To free a wire from a spring clamp in a rail terminal, an electrician presses this button with a screwdriver; it must push the spring's leg over a 2.7 mm stroke and come back with it. Depths run from the terminal's front and distances from the wire's axis: the shaft spans 2.7 to 6.1 mm, with a side recess 0.7 mm deep from 1.55 to 5.35 mm down, and below 10.4 mm a guide wall stands at 2.1 mm; the leg waits 16.7 mm down, at 2.2 mm. The spring's loop, 4 mm across, is centred at 6 mm, 9.5 mm down, under a ledge whose edge stands at 3.9 mm and whose top is 6.4 mm down; the shaft is 4.4 mm wide the other way, the leg grips a wire with about 11 N and pushes harder as it opens, and 190,000 are needed a year.

A slim stem has to pass a spring loop and push on the leg below it. The part is injection moulded in flame-retardant PA6 with 30% glass, for stiffness. Taken as a column 1 × 4.1 mm and 13 mm long, the stem buckles at π² × 5,000 × 0.34/13² = 100 N; moist PA6 without glass, at about 1,000 MPa, would reach only 20 N.

The head fills the shaft with 0.1 mm of play a side, or 0.15 mm the other way, and has a slot for the screwdriver. It ends 3.65 mm down, so it clears the ledge by 0.05 mm after its stroke. Below, the stem passes between loop and shaft wall, then steps 0.6 mm toward the wire to reach the leg. Its back slopes with the leg and stays clear of it.

A lug 0.6 × 1 mm runs in the side recess, which keeps the pusher in and stops it after 2.75 mm, just as the head meets the ledge.

The model, in build123d:

```python
"""Pusher. Opens the clamp to 3.1, for 4 mm2 flex, and strains its strip by 0.69%. The leg then stands 56 degrees from the stroke, and lifts it again at a friction of up to 0.45.
X runs from the wire's axis, with the pusher on the negative side; Y runs forward, with the terminal's front at 32."""

from math import radians, sin, tan
from build123d import *

PLAY = 0.05  # round a part in its moulded pocket
TERMINAL_H = 32
CLAMP_LOOP = (-6, 22.5)
LOOP_ROOF = (24.6, 25.6)
PUSHER_S, PUSHER_STEM, PUSHER_TOE, PUSHER_TRAVEL = (-6, -2.8), -3.8, [(-3.2, 16.4), (-2.7, 15.6), (-2.2, 15.3, 0.2)], 2.7
PUSHER_FOOT = PUSHER_TOE[-1][:2]
PUSHER_KNEE = 21.5
PUSHER_LUG_H = (29.4, 30.4)


def about(middle, width):
    return middle - width / 2, middle + width / 2


def mid(span):
    return (span[0] + span[1]) / 2


def bent_line(corners, close=False):
    """Lines through (point, radius) corners, each corner rounded by its own radius."""
    points, stops = [Vector(p) for p, _ in corners], []
    for k, (point, (_, radius)) in enumerate(zip(points, corners)):
        if radius:
            back, on = (points[k - 1] - point).normalized(), (points[(k + 1) % len(points)] - point).normalized()
            half = radians(back.get_angle(on)) / 2
            crown = point + (back + on).normalized() * (radius / sin(half) - radius)
            stops.append([point + back * (radius / tan(half)), crown, point + on * (radius / tan(half))])
        else:
            stops.append([point])
    with BuildLine() as line:
        for stop, following in zip(stops, stops[1:] + stops[:close]):
            if len(stop) == 3:
                ThreePointArc(*stop)
            if (following[0] - stop[-1]).length > 1e-6:
                Line(stop[-1], following[0])
    return line.wire()


def outline(*corners):
    """A polygon; a third number rounds that corner."""
    edge = bent_line([(c[:2], c[2] if len(c) > 2 else 0) for c in corners], close=True)
    with BuildSketch() as sketch:
        make_face(edge.edges())
    return sketch.sketch


def rect(x0, x1, y0, y1, radius=0):
    return outline((x0, y0, radius), (x1, y0, radius), (x1, y1, radius), (x0, y1, radius))


def pad(sketches, start, end, draft=0, plane=Plane.XY, mode=Mode.ADD):
    """Extrudes sketches from one level of a plane to another; with draft they narrow on the way."""
    level = plane.offset(start)
    way = level.z_dir * (1 if end > start else -1)
    faces = [level * face for sketch in (sketches if isinstance(sketches, list) else [sketches]) for face in sketch.faces()]
    faces = [face if face.normal_at().dot(way) > 0 else -face for face in faces]
    if draft:
        add([tapered(face, way * abs(end - start), draft) for face in faces], mode=mode)
    else:
        extrude(faces, amount=abs(end - start), dir=way, mode=mode)


def tapered(face, way, angle):
    with BuildPart() as prism:
        extrude(face, amount=way.length, dir=way.normalized())
        walls = [f for f in prism.faces() if abs(f.normal_at().dot(way.normalized())) < 0.5]
        draft(walls, Plane(face.center(), z_dir=way), angle)
    return prism.solid()


def pocket(sketches, start, end, draft=0, plane=Plane.XY):
    pad(sketches, start, end, draft, plane, Mode.SUBTRACT)


(near, far), (low, high), sole = PUSHER_S, PUSHER_LUG_H, LOOP_ROOF[1] + PUSHER_TRAVEL + PLAY
with BuildPart() as piece:
    shape = outline((near, TERMINAL_H), (near, high), (near - 0.6, high), (near - 0.6, low), (near, low), (near, sole), (PUSHER_STEM, sole), (PUSHER_STEM, CLAMP_LOOP[1]),
                    *PUSHER_TOE, (PUSHER_FOOT[0], PUSHER_KNEE), (far, PUSHER_KNEE + 0.6), (far, TERMINAL_H))
    pad(shape, -2.05, 2.05)
    pocket(rect(*about(mid(PUSHER_S), 1), TERMINAL_H - 0.7, TERMINAL_H), -2.05, 2.05)

result = piece.part
```
